One person works a high-pressure valve with this wheel, using both hands and up to 100 N m. It sits on a bronze nut with a 37.94 mm seat, 21.5 mm long above a shoulder. A key 10 mm wide and 18 mm long stands out of the seat to 21.3 mm from the axis. An M36 wheel nut, 46 mm across flats, clamps the hub from above and must not bottom on the seat. Nearby pipes leave 270 mm across for the wheel. It stays outdoors, and 1,500 are needed a year.

A rim, spokes and a hub lie on one parting plane, so sand casting suits the shape at 1,500 a year. Ductile iron bends before it breaks when someone leans on the rim, and paint keeps off the rust.

The rim is 220 mm across, which leaves 25 mm a side and puts 455 N on each hand at 100 N m. A finger is about 20 mm thick at the knuckle. A rim 239 mm across would keep each hand to 418 N but leave only 15.5 mm a side, so the hands would strike the pipes. The rim is hollow underneath to save weight. A notch in its top ridge holds a raised double arrow.

Five elliptical spokes taper from 22 x 15 mm at the hub to 18 x 8 mm at the rim, as the bending falls off outwards.

The hub is 58 mm across and 22.5 mm long, 1 mm longer than the seat, so the nut clamps it. Its 38 mm bore has a keyway 2.4 mm deep. At 100 N m the key presses on the hub with 5 kN over 18 x 2.3 mm, or about 120 MPa.

The model, in CadQuery:

```python
"""Handwheel. Heights are from the middle of its rim; the hub stands on the nut's shoulder at HUB_FOOT."""

from math import cos, hypot, radians, sin, tan
import cadquery as cq

BREAK = 0.5
SEAT_D = 38
KEY_W = 10
KEYWAY_DEPTH = 2.4
WHEEL_D, RIM_ID, RIM_H, LEDGE = 220, 175, 25.5, 6
WHEEL_HUB_D, HUB_FOOT, HUB_TOP, HUB_CROWN = 58, -12, 10.5, 1
SPOKES, SPOKE_ROOT, SPOKE_TIP = 5, (22, 15), (18, 8)
NOTCH_ANGLE, NOTCH_FLOOR, ARROW_R, ARROW_ANGLE, ARROW_H = 58, 7, 101, 26, 1.5


def blended(base, shapes, radius, reach):
    """Shapes cast onto a base, with a fillet round the foot of each, at the given reach from the axis."""
    for shape in shapes:
        base = base.union(shape)
    return (
        base.edges("not %CIRCLE")
        .filter(lambda e: abs(hypot(e.Center().x, e.Center().y) - reach) < 2)
        .fillet(radius)
    )


def wheel_casting():
    """Rim, spokes and hub. The ridge on top of the rim is let down where the double arrow stands."""
    out, inner, high = WHEEL_D / 2, RIM_ID / 2, RIM_H / 2
    hub = WHEEL_HUB_D / 2

    top = [(out - 8, high), (out - 12, high), (out - 15, LEDGE), (inner + 1, LEDGE)]
    under = [(inner + 1, -LEDGE), (inner + 5, -LEDGE), (inner + 6, -1), (out - 12, -1), (out - 11, -high), (out - 8, -high)]  # hollow below
    section = cq.Sketch().arc(under[-1], (out, 0), top[0])
    for start, end in zip(top, top[1:]):
        section = section.segment(start, end)
    section = section.arc(top[-1], (inner, 0), under[0])
    for start, end in zip(under, under[1:]):
        section = section.segment(start, end)
    section = (
        section.assemble()
        .vertices("not <X").fillet(1.5).reset()
        .vertices("<X").fillet(0.8).reset()
    )
    rim = cq.Workplane("XZ").placeSketch(section).revolve(360, (0, 0, 0), (0, 1, 0))

    half_width = WHEEL_D * tan(radians(NOTCH_ANGLE / 2))
    notch = (
        cq.Workplane("XY", origin=(0, 0, NOTCH_FLOOR))
        .polyline([(0, 0), (WHEEL_D, -half_width), (WHEEL_D, half_width)])
        .close()
        .extrude(high, taper=-25)
    )
    rim = rim.cut(notch)

    near, far = ARROW_R - 3.5 / 2, ARROW_R + 3.5 / 2
    c, s = cos(radians(ARROW_ANGLE / 2)), sin(radians(ARROW_ANGLE / 2))
    arrow = (
        cq.Workplane("XY", origin=(0, 0, NOTCH_FLOOR))
        .moveTo(near * c, -near * s)
        .threePointArc((near, 0), (near * c, near * s))
        .lineTo(far * c, far * s)
        .threePointArc((far, 0), (far * c, -far * s))
        .close()
        .extrude(ARROW_H)
    )
    for side in (1, -1):
        head = (
            cq.Workplane("XY", origin=(0, 0, NOTCH_FLOOR))
            .polyline([(ARROW_R - 4.5, -2 * side), (ARROW_R + 4.5, -2 * side), (ARROW_R, 8 * side)])
            .close()
            .extrude(ARROW_H)
            .rotate((0, 0, 0), (0, 0, 1), side * ARROW_ANGLE / 2)
        )
        arrow = arrow.union(head)
    rim = rim.union(arrow)

    spoke = (
        cq.Workplane("YZ", origin=(hub - 6, 0, 0))
        .ellipse(SPOKE_ROOT[0] / 2, SPOKE_ROOT[1] / 2)
        .workplane(offset=inner + 3 - (hub - 6))
        .ellipse(SPOKE_TIP[0] / 2, SPOKE_TIP[1] / 2)
        .loft()
    )
    spokes = [spoke.rotate((0, 0, 0), (0, 0, 1), 180 + i * 360 / SPOKES) for i in range(SPOKES)]

    centre = (
        cq.Workplane("XZ")
        .moveTo(hub - HUB_CROWN, HUB_FOOT)
        .threePointArc((hub, 0), (hub - HUB_CROWN, -HUB_FOOT))
        .lineTo(0, -HUB_FOOT)
        .lineTo(0, HUB_FOOT)
        .close()
        .revolve(360, (0, 0, 0), (0, 1, 0))
        .cut(
            cq.Workplane("XY", origin=(0, 0, HUB_TOP))
            .box(2 * WHEEL_HUB_D, 2 * WHEEL_HUB_D, RIM_H, centered=(True, True, False))
        )
    )
    return blended(blended(centre, spokes, 2.5, hub), [rim], 1.2, inner)


casting = wheel_casting()
wheel = (
    casting.copyWorkplane(cq.Workplane("YX", origin=(0, 0, HUB_FOOT)))
    .pushPoints([(0, 0)])
    .cskHole(SEAT_D, SEAT_D + 2 * BREAK, 90)
    .cut(cq.Workplane("XY").box(SEAT_D / 2 + KEYWAY_DEPTH, KEY_W, 2 * RIM_H, centered=(False, True, True)))
)

result = wheel
```
